We need the cam that turns a rotary table's dial at a constant ratio: one cam turn gives 30°, with no dwell and no play. Anticlockwise seen from the nut's end must turn the dial anticlockwise seen from above.

The cam's axis is level, 101 mm from the dial's vertical axis. Seen from the dial's axis, the nut's end is on the right. Measured up from the cam's axis, twelve rollers, 36 across on a 210 circle, reach from 33.5 to 50.9; their studs end at 29.7, and the washers above the rollers begin at 51. The shaft is 42 mm with a key 12 x 8 x 50, sunk 5 deep. A 49 mm shoulder stands at one end, an M40 lock nut at the other.

A roller pushes with up to 10 kN. The cam turns at up to 425 rpm in oil. We can mill on five axes, but grind only round and flat faces. 200 a year.

Since the track can't be ground, it must come true from the mill and stay true when hardened. I take 31CrMoV9: the bore is ground first, the track finish-milled from it, then the cam is nitrided, its bore honed and its track polished.

The body is 100 mm across, which leaves 1 mm under the washers. It is 110 mm long, so that on each side of the middle one roller always bears before its neighbour leaves. Those two pinch the rib by 0.01 mm each and take out the play. Milling, nitriding and polishing can shift a flank by as much, so rollers graded by diameter must set this pinch. The outer flanks stand 0.25 mm clear, because a roller touching both sides would skid. Ramps over 60° of cam ease each roller on and off. At both ends the rib is cut back before it runs out thin.

The groove floor is 57 mm across, 1.2 mm below the studs, with 4 mm corner radii. Over the keyway's corners this leaves 3.5 mm of steel.

CAD program (FreeCAD, mm):

```python
"""Barrel cam. The track is finish-milled from the ground bore, nitrided and polished, where a cam grinder would finish it.
Here the cam stands upright: its axis is z, with z = 0 at its middle and the nut's end on top."""

import math
import FreeCAD as App
import Part
from FreeCAD import Vector

FOLLOWERS, FOLLOWER_CIRCLE = 12, 210
CAM_Y = 101
ROLLER_D = 36
CAM_D, CAM_HALF, CAM_BORE, GROOVE_ROOT, GROOVE_CORNER = 100, 55, 42, 57, 4
PRELOAD, FLANK_EASE = 0.01, 0.25
BEARS_FROM, BEARS_TO, RAMP = 30, 450, 60  # degrees of cam from its middle over which a roller bears, and the ramp at each end
RIB_END = 200  # degrees from the cam's middle, where the rib is cut back before it runs out thin
CAM_KEY = (12, 8, 50, 5, 3.3)  # width, height, length, in_shaft, in_hub: DIN 6885 A
CAM = (-CAM_HALF, [(CAM_D, CAM_HALF)], [(CAM_BORE, CAM_HALF)], 0.5)  # start, outside, inside, edge


def contour(start, steps, edge, side=1):
    """Corners (r, z) of a row of steps, outside or (side -1) inside. No chamfer is higher than its step."""
    points, radii = [], [-math.inf, *[side * step[0] / 2 for step in steps], -math.inf]
    for k, (d, end) in enumerate(steps):
        for z, way in ((start, 1), (end, -1)):
            rise = radii[k + 1] - radii[k + 1 - way]
            points += [(d / 2 - side * min(edge, rise), z), (d / 2, z + way * edge)][::way] if rise > 0 else [(d / 2, z)]
        start = end
    return list(dict.fromkeys((round(r, 6), round(z, 6)) for r, z in points))


def revolved(*points):
    corners = [Vector(r, 0, z) for r, z in points]
    profile = Part.Face(Part.makePolygon(corners + corners[:1]))
    return profile.revolve(Vector(0, 0, 0), Vector(0, 0, 1), 360)


def turned(shape):
    start, outside, inside, edge = shape
    return revolved(*contour(start, outside, edge), *reversed(contour(start, inside, edge, -1)))


def hub_keyway(bore, key):
    width, height, length, in_shaft, in_hub = key
    return Part.makeBox(bore / 2 + in_hub, width, 600, Vector(0, -width / 2, -300))


def polar(radius, angle, z=0):
    return Vector(radius * math.cos(math.radians(angle)), radius * math.sin(math.radians(angle)), z)


def flank_ease(out):
    """How far a flank stands off its roller, when that is so many degrees of cam out from the middle; an outer flank counts negative."""
    ramp = min(1, max(0, BEARS_FROM - out, out - BEARS_TO) / RAMP)
    return (FLANK_EASE + PRELOAD) * math.sin(ramp * math.pi / 2) ** 2 - PRELOAD


def groove_flank(angle, radius, side):
    """How far along the cam a passing roller reaches, at this angle and radius of the cam."""
    reach = []
    for lean in (step / 4 for step in range(-320, 321)):
        dial, half = math.radians(angle - lean) / FOLLOWERS, ROLLER_D / 2 + flank_ease(side * (lean - angle))
        beside = FOLLOWER_CIRCLE / 2 * math.cos(dial) - CAM_Y + radius * math.sin(math.radians(lean))
        if abs(beside) < half:
            reach.append(side * FOLLOWER_CIRCLE / 2 * math.sin(dial) + math.sqrt(half ** 2 - beside ** 2))
    return radius, side * max(reach)


def groove_section(angle):
    def at(point):
        return polar(point[0], angle + 270, point[1])

    def spline(flank):
        curve = Part.BSplineCurve()
        curve.interpolate(Points=[at(p) for p in flank], Parameters=[float(k) for k in range(6)])
        return curve.toShape()

    low, high = GROOVE_ROOT / 2 + GROOVE_CORNER, CAM_D / 2 + 1
    left, right = [[groove_flank(angle, high + (low - high) * k / 5, side) for k in range(6)] for side in (-1, 1)]
    floor = (GROOVE_ROOT / 2, left[-1][1] + GROOVE_CORNER), (GROOVE_ROOT / 2, right[-1][1] - GROOVE_CORNER)
    inset = GROOVE_CORNER * (1 - math.sqrt(0.5))  # from the sharp corner to the middle of its arc, each way
    left_middle = (GROOVE_ROOT / 2 + inset, left[-1][1] + inset)
    right_middle = (GROOVE_ROOT / 2 + inset, right[-1][1] - inset)
    return Part.Wire([
        spline(left),
        Part.Arc(at(left[-1]), at(left_middle), at(floor[0])).toShape(),
        Part.LineSegment(at(floor[0]), at(floor[1])).toShape(),
        Part.Arc(at(floor[1]), at(right_middle), at(right[-1])).toShape(),
        spline(right[::-1]),
        Part.LineSegment(at(right[0]), at(left[0])).toShape(),
    ])


def run_out(side):
    """The arc-shaped slot that cuts back the rib at one end of the cam."""
    middle, half, z = (GROOVE_ROOT + ROLLER_D) / 2 + 0.5, ROLLER_D / 2, side * CAM_HALF
    first = 270 + side * (RIB_END + 22)
    last = first + side * 70
    between = (first + last) / 2
    inner, outer = middle - half, middle + half
    first_tip = polar(middle, first, z) + polar(half, first - side * 90)
    last_tip = polar(middle, last, z) + polar(half, last + side * 90)
    outline = Part.Wire([
        Part.Arc(polar(outer, first, z), polar(outer, between, z), polar(outer, last, z)).toShape(),
        Part.Arc(polar(outer, last, z), last_tip, polar(inner, last, z)).toShape(),
        Part.Arc(polar(inner, last, z), polar(inner, between, z), polar(inner, first, z)).toShape(),
        Part.Arc(polar(inner, first, z), first_tip, polar(outer, first, z)).toShape(),
    ])
    return Part.Face(outline).extrude(Vector(0, 0, -side * 15))


cam = turned(CAM)
for start in range(-600, 600, 240):
    sections = [groove_section(start + a) for a in range(0, 241, 10)]
    cam = cam.cut(Part.makeLoft(sections, True, False, False, 8))
for side in (-1, 1):
    cam = cam.cut(run_out(side))
cam = cam.cut(hub_keyway(CAM_BORE, CAM_KEY))

result = cam
Part.show(result)
```
